A ball caster has to hang well below the tail of a small indoor robot, and this part holds it there. Taking the deck's underside midway between the two fixing points as datum, M3 screws come up into posts at 41 to each side, and the caster's flange has its top face 25 below the datum with two M3 holes 15 to each side, whose nuts sit above it. The caster carries 2 N while rolling and takes a 5.4 N push from behind, up to 38 below the datum, when the robot backs into a wall; the deck ends 7 behind the line of screws, and ten are needed a year.

A spacer block would fill 25 mm of height just to carry 2 N. A strip bent to a top hat does it with four bends and leaves the nuts open to a spanner. I laser it from 2 mm 5052, which bends to an inner radius of one thickness without cracking.

The strip is 13 wide, so it stays within the deck's end. The rise is 23, which with the metal's own 2 mm puts the caster's seat 25 down. The legs are 62 apart inside, leaving 8 mm from each leg to its deck screw, so the head sits on flat metal.

Taken as a beam resting on its legs, the crown sees 1 N x 17 mm. At a screw hole that is 17 / 6.4 = 2.7 MPa. The push from behind bends each leg edgewise: 2.7 N x 38 mm over a section 13 x 2 gives 1.8 MPa. Handling decides the thickness here, since both loads are so small. All four holes are 3.4, and the foot corners are rounded to 2 mm.

The part in build123d (millimetres):

```python
"""Caster bridge, drawn upside down: z = 0 is the deck's underside, and z points down to the caster."""

from build123d import *

M3_CLEAR = 3.4
SERVO_W = 20
WHEEL_D = 70
AXLE_Z = WHEEL_D / 2
DECK_R = 2
LOWER_Z = AXLE_Z + SERVO_W / 2
POST_X = 41
CASTER_H = 20
CASTER_HOLES = 30
BRIDGE_T, BRIDGE_W, BRIDGE_INSIDE, BRIDGE_L = 2, 13, 62, 94
BRIDGE_RISE = LOWER_Z - CASTER_H - BRIDGE_T
SIDES = (1, -1)  # right, left


def mirrored(x, y):
    return [(side * x, y) for side in SIDES]


length = BRIDGE_L
inside = BRIDGE_INSIDE
rise = BRIDGE_RISE
width = BRIDGE_W
thickness = BRIDGE_T
foot_holes = 2 * POST_X
crown_holes = CASTER_HOLES

leg, low, high = (inside + thickness) / 2, thickness / 2, rise + thickness / 2
with BuildPart() as strip:
    with BuildSketch(Plane.XZ):
        with BuildLine():
            FilletPolyline((-length / 2, low), (-leg, low), (-leg, high), (leg, high), (leg, low), (length / 2, low), radius=1.5 * thickness)
            offset(amount=thickness / 2, kind=Kind.ARC)
        make_face()
        Rectangle(length, 4 * rise, mode=Mode.INTERSECT)
    extrude(amount=width / 2, both=True)
    fillet([edge for edge in strip.edges().filter_by(Axis.Z) if abs(edge.center().X) > length / 2 - 0.01], DECK_R)
    with Locations(*mirrored(foot_holes / 2, 0), *mirrored(crown_holes / 2, 0)):
        Hole(M3_CLEAR / 2)

result = strip.part
```
